An M3 x 16 button screw with a 5.7 mm head clamps each arm of a quadcopter between soft laminate plates, and its head must not sink in when the arm pulls on the joint with 5.5 N m. The plates and arm are 13 mm thick together, and the nut beyond them ends 1.5 mm below their far face; the screw should fill that nut and not stand out. A 6 mm standoff has its axis 12 mm from the screw's, soft-sheathed motor leads run past close by, and 2,000 pieces are needed a year.

The head alone bears on a ring from 3.2 to 5.7 mm, or 17 mm². At 9 mm outside diameter the washer bears on 56 mm², about three times as much, and still leaves 4.5 mm to the standoff.

The screw sets the thickness. Of its 16 mm, 13 pass the clamp and 1.5 reach the nut's far face, so 1.5 mm is left for the washer and the tip ends flush.

The upper side slopes from a 6 mm flat, just wider than the head, down to a rim only 0.5 mm high. The leads then meet a low slope and not a 1.5 mm step. A slope like that rules out a plain stamped washer, so it is turned, drilled and parted from 7075 bar, then tumbled to take off the burrs that would cut a sheath.

CAD program (build123d, mm):

```python
"""Root washer."""

from build123d import *

M3_HOLE = 3.2
BUTTON_D = 5.7
ROOT_WASHER_D, ROOT_WASHER_T, ROOT_WASHER_RIM = 9, 1.5, 0.5


def turned(*profile):
    """A half section (radius, z), to revolve about z."""
    return Plane.XZ * Face(Wire.make_polygon(profile))


with BuildPart() as washer:
    revolve(turned((M3_HOLE / 2, 0), (ROOT_WASHER_D / 2, 0), (ROOT_WASHER_D / 2, ROOT_WASHER_RIM), (BUTTON_D / 2 + 0.15, ROOT_WASHER_T), (M3_HOLE / 2, ROOT_WASHER_T)))

result = washer.part
```
